Clumps of cat litter fall from a spout into a bag whose film is stored, pleated, in an open ring round the mouth. We need a loose cover that keeps waste out of the ring, guides it into the bag, and lets the film run out underneath. Measure from the middle of the mouth and the top of the rim on which the cover stands; that rim lies 14.5 to 16.4 mm outside the 188 x 276 mm mouth. The ring is 216.4 x 304.4 mm outside and rises to 15 mm. Its inner wall rises to 13 mm round an opening of 188.4 x 276.4, and a gate scar may lie at either end. The spout is 105 mm wide and ends 100 mm before the middle, 52 mm up as it dumps; when it turns with its drum, the corners of its end sweep down to 31 mm up. A flap with a soft lip of 193.4 x 281.4 mm must seal against the cover 20 mm up. Annual quantity: 60,000.

Anything flat would collect waste, so the inside is one funnel at 45 degrees from rim to throat. At the top it is 217 x 305 mm, which puts its front edge 8.5 mm ahead of the spout's end. The turning spout clears that edge by 3 mm. The same slope is the seat for the flap's lip, so the flap closes inside the funnel.

Below, a straight throat of about 180 x 268 mm dips past the ring's inner wall. A gap of 2 mm between them lets the film run over that wall and down, and the waste never touches the pleats.

Outside, a skirt stands on the rim and fits round the ring with 0.3 mm of play on each side at the ring's top, where it is tightest. A shallow groove at each end clears the gate scar whichever way round the ring lies. I mould it in ABS with 2 mm walls, and round the hollow corners with half of that.

The model, in FreeCAD:

```python
"""Ring cover. A funnel from rim to throat, with no ledge on which waste could lie; the flap shuts inside it.

The middle of the mouth is at x = 645, y = 0, and the top of the rim at z = 251.3; X runs away from the spout, Z up."""

import math
import FreeCAD as App
import Part
from FreeCAD import Vector

MID_WALL = 2.8
THIN_WALL = 2
DRAFT = 0.7
GATE_RELIEF = 0.7  # in a face that lies against a gate, for its vestige
MOUTH_X, MOUTH_HALF, MOUTH_R = (551, 739), 138, 16
DECK_Z = 243.5
DECK_TOP = DECK_Z + MID_WALL
RING_W, RING_H, RING_SEAT_Z, RING_COVER_Z, FUNNEL_OUT, THROAT_Z = 14, 20, DECK_TOP + 5, 284, 14.5, 259
FILM_GATE = (sum(MOUTH_X) / 2, MOUTH_HALF + RING_W + 0.2)  # on the film ring's outer rim


def rounded(x0, x1, y0, y1, r, z):
    """The wire of a rounded rectangle at height z."""
    centres = [(x1 - r, y1 - r), (x0 + r, y1 - r), (x0 + r, y0 + r), (x1 - r, y0 + r)]
    arcs = [Part.makeCircle(r, Vector(x, y, z), Vector(0, 0, 1), 90 * k, 90 * k + 90)
            for k, (x, y) in enumerate(centres)]
    edges = []
    for arc, following in zip(arcs, arcs[1:] + arcs[:1]):
        edges += [arc, Part.makeLine(arc.Vertexes[-1].Point, following.Vertexes[0].Point)]
    return Part.Wire(edges)


def tub(x0, x1, y0, y1, r, z0, z1, inset=0.0, draft=DRAFT):
    """A rounded box that has its sizes, less inset, at z0 and narrows by its draft toward z1."""
    end = inset + abs(z1 - z0) * math.tan(math.radians(draft))
    wires = [rounded(x0 + d, x1 - d, y0 + d, y1 - d, r - d, z) for d, z in ((inset, z0), (end, z1))]
    return Part.makeLoft(wires, True, True)


def mouth(t, z0, z1, draft=DRAFT):
    """The bag's mouth, t further out."""
    return tub(*MOUTH_X, -MOUTH_HALF, MOUTH_HALF, MOUTH_R, z0, z1, inset=-t, draft=draft)


def funnel(t):
    """The 45 degree funnel under the spout, t into its wall."""
    return mouth(FUNNEL_OUT + t * math.sqrt(2), RING_COVER_Z, RING_COVER_Z - FUNNEL_OUT - 4.2 - t * 0.4, 45)


top = RING_COVER_Z
cover = mouth(RING_W + 2.7, RING_SEAT_Z, top)
hollow = mouth(RING_W + 0.7, RING_SEAT_Z, top - THIN_WALL)
hollow = hollow.cut(mouth(-1.8, top, THROAT_Z)).cut(funnel(THIN_WALL))
cover = cover.cut(hollow)
cover = cover.cut(mouth(-3.7, top, THROAT_Z)).cut(funnel(0)).removeSplitter()

# the hollow corners where the funnel's underside meets the skirt and the throat
slope = math.tan(math.radians(DRAFT))
under = FUNNEL_OUT + THIN_WALL * math.sqrt(2)
skirt_z = top - (under - RING_W - 0.7 + (top - RING_SEAT_Z) * slope) / (1 + slope)
neck_z = top - (under + 1.8) / (1 - slope)
corners = [e for e in cover.Edges
           if any(all(abs(v.Z - z) < 0.01 for v in e.Vertexes) for z in (skirt_z, neck_z))]
cover = cover.makeFillet(THIN_WALL / 2, corners)

x, y = FILM_GATE  # a groove at each end clears the vestige of the film ring's gate, whichever way round it lies
groove = tub(x - 4, x + 4, -y - 0.5 - GATE_RELIEF, y + 0.5 + GATE_RELIEF, 3, RING_SEAT_Z, DECK_TOP + RING_H + 2)
cover = cover.cut(groove.cut(mouth(RING_W - 3, RING_SEAT_Z - 1, top)))

result = cover
Part.show(result)
```
